- Drives the chain of a pedal bicycle: 48 teeth for a 1/2 × 3/32 in roller chain to ISO 606, with rollers up to 7.75 mm across.
- Datum: the crank axis and the inner face of the four-armed spider on which the ring lies.
- Four sleeve nuts, 10 mm across, pass through it on a 104 mm circle, one in each arm. The arms are 18 mm wide.
- Screw heads on the spider's inner face reach out to 23 mm radius and must stay clear.
- The chainstay runs 5 mm inboard of the spider's face.
- Load: 900 N on a 165 mm crank, or 149 N m. That is 1.5 kN of chain pull.
- Runs in the open with an oiled chain.
- One a year.

The teeth wear against hardened rollers, so I choose C45 rather than a softer steel, and blacken it. The chain's inner width is 2.4 mm; 2 mm sheet runs in it freely. With one ring to make, a laser cuts teeth, holes and openings in a single pass, where a stamping tool would never pay.

The pitch circle is 194 mm across. Each tooth gap has a radius of 4.1 mm, at least 0.2 mm larger than the roller's, so rollers seat without binding.

The torque puts 149/(4 × 0.052) = 716 N on each of the four nuts. The chain's pull itself adds 1531/4 = 383 N, and on the worst placed nut the two line up to 1.1 kN. On 10 × 2 mm of sheet that is 55 MPa, which C45 bears easily. Their holes are 10.2 mm.

The middle is open to 43 mm radius, well clear of the screw heads. Between the arms, where nothing is bolted, it opens further to 70 mm. This leaves a band 23 mm deep below the teeth, with lobes reaching in to the bolts.

CAD program (FreeCAD, mm):

```python
"""Chainring. Z runs outward along the crank axis from the ring's inboard face; the spider's inner face lies at z = 2."""

import FreeCAD as App
import Part
from FreeCAD import Vector
from math import asin, atan2, cos, degrees, hypot, pi, radians, sin, sqrt


def polar(r, angle, centre=(0, 0)):
    return centre[0] + r * cos(radians(angle)), centre[1] + r * sin(radians(angle))


def ring_of(r, count, start=0):
    return [polar(r, start + 360 * k / count) for k in range(count)]


TYRE = 47
REAR_BEAD_R = 406 / 2
REAR_R = REAR_BEAD_R + TYRE
BB = (564, 275)
CHAIN_PITCH = 12.7
ROLLER_R = 3.8
RING_TEETH = 48
COG_TEETH = (32, 24, 21, 18, 16, 14)
JOCKEY_TEETH = 11
JOCKEYS = [(57, 157), (138, 129)]
CRANK_ANGLE = 76
RING_BOLTS = ring_of(104 / 2, 4, 45)
RING_BOLT_D = 10
RING_T = 2
RING_INNER_R = 43
RING_OPEN_R = 70


def rod(d, z0, z1, point=(0, 0)):
    return Part.makeCylinder(d / 2, z1 - z0, Vector(point[0], point[1], z0))


def plate(points, z0, z1):
    corners = [Vector(x, y, z0) for x, y in points]
    return Part.Face(Part.makePolygon(corners + corners[:1])).extrude(Vector(0, 0, z1 - z0))


def pitch_r(teeth):
    return teeth * CHAIN_PITCH / (2 * pi)


def sprocket(teeth, phase=0):
    """Tooth form for a 1/2 in roller chain; a roller sits at the angle phase."""
    r, seat, edges, step = pitch_r(teeth), ROLLER_R + 0.3, [], 360 / teeth
    for k in range(teeth):
        a = phase + k * step
        flank = [Vector(*polar(seat, a + turn, polar(r, a)), 0) for turn in (250, 180, 110)]
        tip = [Vector(*polar(r + 2.8, a + step / 2 + s * degrees(0.6 / r)), 0) for s in (-1, 1)]
        edges.append(Part.Arc(*flank).toShape())
        following = Vector(*polar(seat, a + step + 250, polar(r, a + step)), 0)
        edges += Part.makePolygon([flank[2], *tip, following]).Edges
    return Part.Face(Part.Wire(edges))


def chain_runs():
    """The chain's pitch line from the top of the chainring, clockwise: (centre, signed radius, angle on, angle wrapped, free run after)."""
    wheels = [(BB, pitch_r(RING_TEETH)), (JOCKEYS[1], pitch_r(JOCKEY_TEETH)), (JOCKEYS[0], -pitch_r(JOCKEY_TEETH)), ((0, REAR_R), pitch_r(COG_TEETH[0]))]
    spans = []
    for (a, ra), (b, rb) in zip(wheels, wheels[1:] + wheels[:1]):
        gap = hypot(b[0] - a[0], b[1] - a[1])
        spans.append((degrees(atan2(b[1] - a[1], b[0] - a[0]) + asin((rb - ra) / gap)) + 90, sqrt(gap**2 - (rb - ra) ** 2)))
    return [(c, r, spans[k - 1][0], ((spans[k - 1][0] - spans[k][0]) * (1 if r > 0 else -1)) % 360, spans[k][1]) for k, (c, r) in enumerate(wheels)]


CHAIN_L = sum(abs(r) * radians(wrap) + run for _, r, _, wrap, run in chain_runs())
LINKS = 2 * round(CHAIN_L / CHAIN_PITCH / 2)


def chain_point(s, off=0):
    """The point s along the chain, off outside its pitch line."""
    s %= CHAIN_L
    for centre, r, start, wrap, run in chain_runs():
        arc = abs(r) * radians(wrap)
        if s <= arc + run + 1e-9:
            angle = start - degrees(min(s, arc) / r)
            return polar(max(s - arc, 0), angle - 90, polar(r + off, angle, centre))
        s -= arc + run


def tooth_phase(k):
    """The angle of the roller in the middle of the wrap on wheel k."""
    runs = chain_runs()
    s = sum(abs(r) * radians(wrap) + run for _, r, _, wrap, run in runs[:k]) + abs(runs[k][1]) * radians(runs[k][3]) / 2
    x, z = chain_point(round(s / CHAIN_L * LINKS) * CHAIN_L / LINKS)
    return degrees(atan2(z - runs[k][0][1], x - runs[k][0][0]))


def ring_opening(t):
    """The middle of a ring, which reaches further out between the spider's arms."""
    opening = [rod(2 * RING_INNER_R, 0, t)]
    for a in (0, 90, 180, 270):
        window = plate([polar(36, a - 32), polar(RING_OPEN_R, a - 11), polar(RING_OPEN_R, a + 11), polar(36, a + 32)], 0, t)
        corners = [
            e for e in window.Edges
            if abs(e.CenterOfMass.z - t / 2) < 0.01 and hypot(e.CenterOfMass.x, e.CenterOfMass.y) > RING_INNER_R
        ]
        opening.append(window.makeFillet(4, corners))
    return opening


def make_chainring():
    ring = sprocket(RING_TEETH, tooth_phase(0) - CRANK_ANGLE).extrude(Vector(0, 0, RING_T))
    for tool in ring_opening(RING_T):
        ring = ring.cut(tool)
    for point in RING_BOLTS:
        ring = ring.cut(rod(RING_BOLT_D + 0.2, 0, RING_T, point))
    return ring.removeSplitter()


result = make_chainring()
Part.show(result)
```
